A robot's arm hangs from a servo shaft that is held at one end only, and this part, fixed to the servo's face, must take the tilt: 0.17 N m with the arm stretched out, which would otherwise load the shaft's small bearings. With the shaft's axis on the face as datum, the servo has M2 threads at x ±10, y 0 and -20 mm; a horn 15.8 mm across turns with the shaft and carries a flat moving base, 26 mm wide, whose underside sweeps 3.5 mm above the face. It also ties the servo into the chest between two walls at y +14.75 and -30.25 mm, by two connectors with M2.6 threads at y 11.75 and -27.25 mm, whose 7.6 mm wide seats lie level with the face. The M2 screws have low heads, 3.6 mm across and 0.8 mm high, and the M2.6 screws heads of 5 mm and 1.7 mm. Of the part, 6,000 are needed a year, for dry rooms.

The part is a flat plate, 26 x 44.8 mm and 2.2 mm thick, moulded in glass-filled nylon, which is stiff. The moving base is of the same nylon, and run dry the two would scour each other, so the ring gets a smear of grease before the base goes on. A 16 mm hole clears the turning horn by 0.1 mm all round.

Round the hole stands a ring, 24.6 mm across and 1.2 mm high. Its top ends 0.1 mm under the moving base, so the base turns freely and comes to rest on the ring once it tilts by about half a degree. I make the ring as wide as the plate allows, since the force falls with its radius: 0.17 / 0.012 = 14 N.

The ring would cover three screw heads, so it is cut away over them. The M2 heads are sunk and stay below the plate's top. The M2.6 heads stand above it, but lower than the ring.

At both ends two keys, 2 mm deep, grip the connector's seat, so that servo and chest walls stay square with one screw at each end.

CAD program (CadQuery, mm):

```python
"""Supporter."""

import cadquery as cq

CLEAR_2 = 2.2
SINK_2 = 3.9
CLEAR_26 = 2.8
SINK_26 = 5.3
FACE = 13  # half the case's width, and half its thickness
NOSE, TAIL = 8.5, 24
HOLE_PITCH = 20
NOSE_HOLES = [(side * HOLE_PITCH / 2, 0) for side in (-1, 1)]
TAIL_HOLES = [(side * HOLE_PITCH / 2, -HOLE_PITCH) for side in (-1, 1)]
CASE_HOLES = NOSE_HOLES + TAIL_HOLES
RUN = 0.1  # gap all round the turning horn
GRIP = 0.02
BASE_T = 6
SEAT_W = 7.6
KEY_W, KEY_DEEP, KEY_L = 2.4, 2, BASE_T - 0.4  # keys that straddle a connector's seat
KEY_GAP = SEAT_W - 4 * GRIP  # tight on the drafted seat, so that nothing rocks about the M2.6 screws
KEY_X = (KEY_GAP + KEY_W) / 2
FRAME_T, FRAME_SEAT = 2.2, 1
HORN_R = 7.9
HORN_T = 3.5
SUPPORT_SEAT = 1.4
PANEL_IN = 22.5
UNIT_Y = (TAIL - NOSE) / 2
UNIT_SCREWS = [side * (PANEL_IN - BASE_T / 2) - UNIT_Y for side in (-1, 1)]


def unit_plate():
    """Spans the torso from panel to panel on a servo's face."""
    outline = cq.Sketch().rect(2 * FACE, 2 * PANEL_IN - 0.2).vertices().fillet(1.5)
    plate = (
        cq.Workplane("XY", origin=(0, -UNIT_Y, 0))
        .placeSketch(outline)
        .extrude(FRAME_T, taper=1)
        .faces(">Z")
        .edges()
        .chamfer(0.3)
    )
    keys = (
        cq.Workplane("XY")
        .pushPoints([(side * KEY_X, y) for side in (-1, 1) for y in UNIT_SCREWS])
        .rect(KEY_W, KEY_L)
        .extrude(-KEY_DEEP)
        .faces("<Z")
        .edges()
        .chamfer(0.3)
    )
    return plate.union(keys)


top = cq.Workplane("XY", origin=(0, 0, FRAME_T))
ring_t = HORN_T - FRAME_T - 0.1

# the turning joint base bears on this ring
ring = (
    top.circle(12.3)
    .circle(10.3)
    .extrude(ring_t)
    .cut(cq.Workplane(top.plane).rect(2 * FACE, SINK_2 + 1).extrude(ring_t))
    .cut(cq.Workplane(top.plane).center(0, FACE).rect(SINK_26 + 1, FACE).extrude(ring_t))
)

supporter = (
    unit_plate()
    .union(ring)
    .copyWorkplane(cq.Workplane("XY", origin=(0, 0, FRAME_T)))
    .hole(2 * (HORN_R + RUN))
    .pushPoints([(side * (HORN_R + 1), 0) for side in (-1, 1)])
    .rect(2.2, SINK_2 - 0.2)
    .cutBlind(FRAME_SEAT - FRAME_T)
    .pushPoints(CASE_HOLES)
    .cboreHole(CLEAR_2, SINK_2, FRAME_T - FRAME_SEAT)
    .pushPoints([(0, y) for y in UNIT_SCREWS])
    .cboreHole(CLEAR_26, SINK_26, FRAME_T - SUPPORT_SEAT)
)

result = supporter
```
